Please design the upper skin of a drone's left outer wing.

Spanwise distances are from the aircraft's centreline, heights from the chord plane, in mm. The skin runs from a metal root rib, whose rim ends at 606, to a tip piece at 2850; both have spigots that go inside it. Between them ribs stand up to 320 apart. The chord falls evenly from 448 at 600 to 276 at 2850. The top surface peaks at 35% of the chord, 50 high at the root end and 31 at the tip end. The lower skin meets it on the chord plane.

An aileron 1128 long is centred at 2274; its round nose has a 10 radius about the hinge line, which lies 70 ahead of the trailing edge. Air load averages 1.25 kPa in a 2 g turn. Sun and rain, no fuel in the wing. Cost matters at 24 a year.

For 24 skins a year I want one cheap tool and little hand work, so the skin is formed from polycarbonate sheet, 1.5 mm thick when done, then routed and painted against the sun. Laminated carbon would be stiffer and lighter but far dearer. Polycarbonate cracks under petrol, which doesn't matter here.

The shell ends at the chord plane, its widest line, so it lifts off the tool without undercuts. Straight taper between two end sections keeps the tool simple.

At the rear a notch is routed for the aileron, from 568 mm inboard of its middle out to the tip. Its edge lies 6 mm ahead of the hinge line, so the skin laps a little over the round nose and narrows the gap to just under 2 mm, which leaves the aileron free to turn.

The weak point is stiffness: between ribs 320 mm apart so thin a sheet may pant, which needs a load test.

The part in FreeCAD (millimetres):

```python
"""Left upper wing skin."""

import math
import FreeCAD as App
import Part
from FreeCAD import Vector

BOND = 0.1  # glue between two faces
SEAM = 0.15 / 2  # a half shell ends this far from its parting
EDGE_STEP = 0.4  # half the room inside a trailing edge
TRIM_R = 4  # corners of routed openings
JOINT_X = 600
TIP_X = 2850
ROOT_CHORD, TIP_CHORD = 448, 276
SPAR_SHARE = 0.3  # the main spar lies on y = 0
WING_WALL = 1.5
WING_FOIL = (0.112, 0.35, 0.225)  # height and place of the crest in chords, slope at the trailing edge
BAND = 6
FLAP_CHORD = 70
FLAP_BAY = 378
COVE = 6
BRACKET_REACH = 26
AILERON_X, AILERON_DROOP = 2274, 5.7
AILERON_HINGES = [(k - 1.5) * FLAP_BAY for k in range(4)]
SWEEP = math.degrees(math.atan((1 - SPAR_SHARE) * (ROOT_CHORD - TIP_CHORD) / (TIP_X - JOINT_X)))
REAR_SPAR_Z = (FLAP_CHORD + BRACKET_REACH) * math.sin(math.radians(AILERON_DROOP))


def curve(points):
    spline = Part.BSplineCurve()
    spline.interpolate(Points=points, Parameters=[float(k) for k in range(len(points))])
    return spline.toShape()


def skirted(line, end, skirt):
    """A curve and its bevel, closed by a skirt with draft that reaches past the parting."""
    a, b = line[0], end
    flare = (a - b).normalize() * (skirt / 10)
    corners = [line[-1], b, Vector((b - flare).x, (b - flare).y, -skirt), Vector((a + flare).x, (a + flare).y, -skirt), a]
    return Part.Wire([curve(line)] + Part.makePolygon(corners).Edges)


def foil(front, back, height, crest, slope, wall, out):
    """One side of an aerofoil as (y, z), out beyond the inner face of its skin. It ends in a straight wedge."""
    a, b, h = front + wall, back - wall, height - wall
    top, wedge = crest * (b - a), b - a - FLAP_CHORD

    def point(u):
        y = (b - a) * u * u
        if y < top:
            return a + y, h * math.copysign(1.5 * (y / top) ** 0.5 - 0.5 * (y / top) ** 1.5, u)
        if y > wedge:
            return a + y, EDGE_STEP + slope * (b - a - y)
        s = (y - top) / (wedge - top)
        return a + y, h + (EDGE_STEP + slope * FLAP_CHORD - h) * s * s * (3 - 2 * s) + slope * (wedge - top) * s * s * (1 - s)

    points = []
    for k in range(17):
        (y, z), (y0, z0), (y1, z1) = (point(k / 16 + d) for d in (0, -1e-4, 1e-4))
        run = math.hypot(y1 - y0, z1 - z0)
        points.append((y - out * (z1 - z0) / run, z + out * (y1 - y0) / run))
    return points


def ruled(first, last, share):
    return [(p[0] + (q[0] - p[0]) * share, p[1] + (q[1] - p[1]) * share) for p, q in zip(first, last)]


def chord(x):
    return ROOT_CHORD + (TIP_CHORD - ROOT_CHORD) * (x - JOINT_X) / (TIP_X - JOINT_X)


def wing_foil(x, out):
    height, crest, slope = WING_FOIL
    ends = (foil(-SPAR_SHARE * c, (1 - SPAR_SHARE) * c, height * c, crest, slope, WING_WALL, out) for c in (ROOT_CHORD, TIP_CHORD))
    return ruled(*ends, (x - JOINT_X) / (TIP_X - JOINT_X))


def wing_half(out):
    """Upper half of the wing through its sections; outside the skin it has a bevelled trailing edge."""
    wires = []
    for x in (JOINT_X - 10, TIP_X + 15):
        line = [Vector(x, y, z) for y, z in wing_foil(x, out)]
        way, bevel = (line[-1] - line[-2]).normalize(), Vector(0, 1, -1)
        line[-1] = line[-1] + way * (out * math.tan(way.getAngle(bevel) / 2))
        end = line[-1] + bevel * (line[-1].z + (1 if out else 5))
        wires.append(skirted(line, end, 2 if out else 10))
    return Part.makeLoft(wires, True, True)


def window(x, y, radius=TRIM_R, reach=400):
    """A prism along z that cuts a rectangle between two values of x and two of y."""
    box = Part.makeBox(x[1] - x[0], y[1] - y[0], 2 * reach, Vector(x[0], y[0], -reach))
    return box.makeFillet(radius, [e for e in box.Edges if e.BoundBox.ZLength > reach])


def rear_spar_y(x):
    return (1 - SPAR_SHARE) * chord(x) - (FLAP_CHORD + BRACKET_REACH) * math.cos(math.radians(AILERON_DROOP)) / math.cos(math.radians(SWEEP))


def aileron_axis():
    """On the hinge line at mid span, in the wing's frame: x along the hinge, y along the aileron."""
    turn = App.Rotation(Vector(0, 0, 1), -SWEEP) * App.Rotation(Vector(1, 0, 0), -AILERON_DROOP)
    spar = App.Placement(Vector(AILERON_X, rear_spar_y(AILERON_X), REAR_SPAR_Z), turn)
    return spar * App.Placement(Vector(0, BRACKET_REACH, 0), App.Rotation())


def wing_opening():
    """The aileron's notch."""
    hinge = aileron_axis().Base
    notch = window((AILERON_HINGES[0] - 1, 700), (-COVE, 150))
    place = App.Placement(Vector(hinge.x, hinge.y, 0), App.Rotation(Vector(0, 0, 1), -SWEEP))
    return notch.transformed(place.toMatrix())


def make_wing_skin():
    start, end = JOINT_X + BAND + BOND, TIP_X - BOND
    beyond_parting = Part.makeBox(end - start, 8000, 1000 - SEAM, Vector(start, -4000, SEAM))
    skin = wing_half(WING_WALL).common(beyond_parting)
    skin = skin.cut(wing_half(0))
    return skin.cut(wing_opening()).removeSplitter()


result = make_wing_skin()
Part.show(result)
```
